- Locks a drone's folding arm open, by hand and without play, and frees it again.
- Positions run outward along the arm's axis from the body wall.
- The closed joint is a cone in two pieces: radius 15.5 mm at 48 mm, 14.4 mm at 62 mm. Nothing may cover it while the arm folds.
- Beyond it the arm is a 28 mm barrel up to 100 mm, then a 21.8 mm tube.
- A fixed screw head, 4.5 mm across and 2.5 mm high, stands under the barrel at 73 mm, its seat 13.6 mm from the axis.
- An O-ring on the barrel at 94.5 mm stands out to 14.5 mm radius.
- Rotor lift bends the joint with up to 14.6 N m, shared with the hinge's fork and pin.
- Cold hands, gloves, rain, -20 to 50 °C, wear over years. 40,000 a year.

The part has to squeeze two halves of a cone together and then get out of the way. A sleeve with a matching bore, 15.52 mm in radius at the mouth, does the first. A 16 mm slide does the second, 2 mm more than the joint's 14 mm.

A slot in the sleeve's underside runs on the fixed screw head. Its ramp rises 0.14 mm per mm and draws the sleeve towards the cone over a 70° turn. That slope is below the usual friction of nylon on steel, so it should not back off by itself. The ramp runs 20° further to seat the sleeve and take up wear. The bore is 0.02 mm larger in radius than the cone, which tapers 1.1 mm in 14 mm, so it needs 0.02 × 14 / 1.1 = 0.25 mm to seat. The sleeve seats about 8° past the 70°, and the rest of the ramp is left for wear. For this the slot's outward side, which is straight, stands 0.8 mm further from the body than the 70° turn alone would need. Without the 0.8 mm the slot would narrow to about 3.9 mm at the ramp's end, and the 4.5 mm head would jam after less than 0.1 mm of further draw, so that the joint would keep some play even when new. With it the slot is still about 4.7 mm wide there. From its slack end the slot turns along the axis for the slide.

The bore narrows to 14.2 mm near the far end, so the O-ring is squeezed about 0.3 mm when locked and less when the sleeve is drawn back.

Glass-filled nylon is stiff enough to hold the cone and tough in the cold. It is moulded with two slides. Ribs and a raised collar give gloves a grip.

The part in CadQuery (millimetres):

```python
"""Lock sleeve. X runs out along the arm from the body wall, and Z is up. It is drawn 25 degrees about X short of the end of its 70 degree turn."""

import math
import cadquery as cq

BARREL_D = 28
BARREL_FROM = 48
TONGUE_TO = 62
CONE_R = 15.5
CONE_END_R = 14.4
BAYONET_X = 73
BAYONET_SEAT = 13.6
SLEEVE_L, SLEEVE_TRAVEL, SLEEVE_TURN, SLEEVE_WAIST = 50, 16, 70, 97
SLOT_ENTRY, SLOT_RAMP = 45, 0.14  # the ramp runs on by 20 degrees to seat the sleeve and take up wear


def sin(degrees):
    return math.sin(math.radians(degrees))


def cos(degrees):
    return math.cos(math.radians(degrees))


def outline(corners, radius):
    """A polygon with rounded corners."""
    return cq.Sketch().polygon([*corners, corners[0]]).vertices().fillet(radius).reset()


def turned(profile):
    """Revolves (x, radius) corners about X."""
    return cq.Workplane("XZ").polyline(profile).close().revolve(360, (0, 0, 0), (1, 0, 0))


ARM_MOUTH = ((BARREL_FROM, CONE_R + 0.02), (TONGUE_TO - 1.4, CONE_END_R + 0.13))


def sleeve_bore(mouth):
    """It is tightest at its far end, so that the O-ring drags most while the sleeve is shut."""
    r, end = BARREL_D / 2, BARREL_FROM + SLEEVE_L
    return turned([(BARREL_FROM, 0), *mouth, (SLEEVE_WAIST, r + 0.2), (end, r + 0.7), (end, 0)])


def bayonet_slot(at, back):
    """A ramp about -Z at x = at, and from its slack end a way along the sleeve to x = back."""
    head, top = 2.25, BAYONET_SEAT + 2.3
    outer = top * sin(SLOT_ENTRY) + head * cos(SLOT_ENTRY) + 0.1
    inner = BAYONET_SEAT * sin(SLOT_ENTRY) - head * cos(SLOT_ENTRY) - 0.2
    slack, tight = (at - head + 0.1 - SLOT_RAMP * (y + top * sin(SLEEVE_TURN - SLOT_ENTRY)) for y in (inner, -outer))
    far = at + head + 0.75  # leaves the screw head room to follow the ramp to its end
    slot = [(far, -outer), (far, outer), (back, outer), (back, inner), (slack, inner), (tight, -outer)]
    wider = [(x + 0.2 * a, y + 0.2 * b) for (x, y), (a, b) in zip(slot, ((1, -1), (1, 1), (-1, 1), (-1, -1), (-1, -1), (-1, -1)))]
    return (
        cq.Workplane("XY")
        .placeSketch(
            outline(slot, 0.6).moved(cq.Location((0, 0, -3))),
            outline(wider, 0.6).moved(cq.Location((0, 0, -18.5))),
        )
        .loft(ruled=True)
    )


def locking_sleeve(mouth, ribs_from):
    start, end = BARREL_FROM, BARREL_FROM + SLEEVE_L
    sleeve = turned([(start, 0), (start, 17.4), (start + 1, 18.2), (start + 6, 18.2), (start + 14, 16.8), (end - 9, 16.6), (end - 8, 17.2), (end - 5, 17.2), (end, 15.9), (end, 0)])
    ribs = (  # grip ribs
        cq.Workplane("YZ", origin=(ribs_from, 0, 0))
        .pushPoints([(15.35 * cos(angle), 15.35 * sin(angle)) for angle in (0, 50, 70, 90, 110, 130, 180)])
        .circle(3.6 / 2)
        .extrude(end - 8 - ribs_from)
    )
    return (
        sleeve.union(ribs)
        .cut(sleeve_bore(mouth))
        .cut(bayonet_slot(BAYONET_X, BAYONET_X - SLEEVE_TRAVEL - 2.35))
    )


result = locking_sleeve(ARM_MOUTH, BARREL_FROM + 5)
```
